- A soft hand grip for the end of a jack's pump handle.
- The handle is a 16 mm round steel bar, knurled over its last 50 mm and cut square at the end.
- The hand pushes with about 200 N, up to 260 N at overload, mostly across the bar, on every stroke.
- It must not creep off, and must cover the bar's end.
- Oily gloves, grit and knocks against concrete.
- 2,000 a year; a small mould is affordable, glue at assembly isn't wanted.

Without glue, the grip has to hold by its own stretch. I mould it in TPE with a 15.6 mm bore, 0.4 mm under the bar's size, so it squeezes into the knurl. The bore is 56.5 mm deep and covers the whole knurled length.

The outside is 22 mm at the open end, which leaves a 3.2 mm wall, and narrows with 0.5° of draft to about 21 mm. The closed end is 3.5 mm thick and covers the bar's square edge; its rim has a 2 mm radius for the palm.

The shape has no undercut, so the mould needs only a cavity and a plain core pin. The bore is parallel, because the soft material can stretch off the pin, and a tapered bore would grip the bar unevenly.

The part in OpenSCAD (millimetres):

```openscad
// Grip.

$fn = 96;

DRAFT = 0.5;
HANDLE_D = 16;
GRIP_D = 22;
GRIP_L = 60;
GRIP_END = 3.5;
FILLET_R = 2;

eps = 0.01;

// Half section of the drafted body, with its top edge rounded
module grip_profile() {
    steps = $fn / 4;
    arc_z = GRIP_L - FILLET_R;
    arc_x = GRIP_D / 2 - arc_z * tan(DRAFT) - FILLET_R / cos(DRAFT);

    polygon(concat(
        [[0, 0], [GRIP_D / 2, 0]],
        [for (i = [0 : steps])
            let (a = DRAFT + (90 - DRAFT) * i / steps)
            [arc_x + FILLET_R * cos(a), arc_z + FILLET_R * sin(a)]],
        [[0, GRIP_L]]
    ));
}

module grip() {
    difference() {
        rotate_extrude()
            grip_profile();

        translate([0, 0, -eps])
            cylinder(d = HANDLE_D - 0.4, h = GRIP_L - GRIP_END + eps);
    }
}

grip();
```
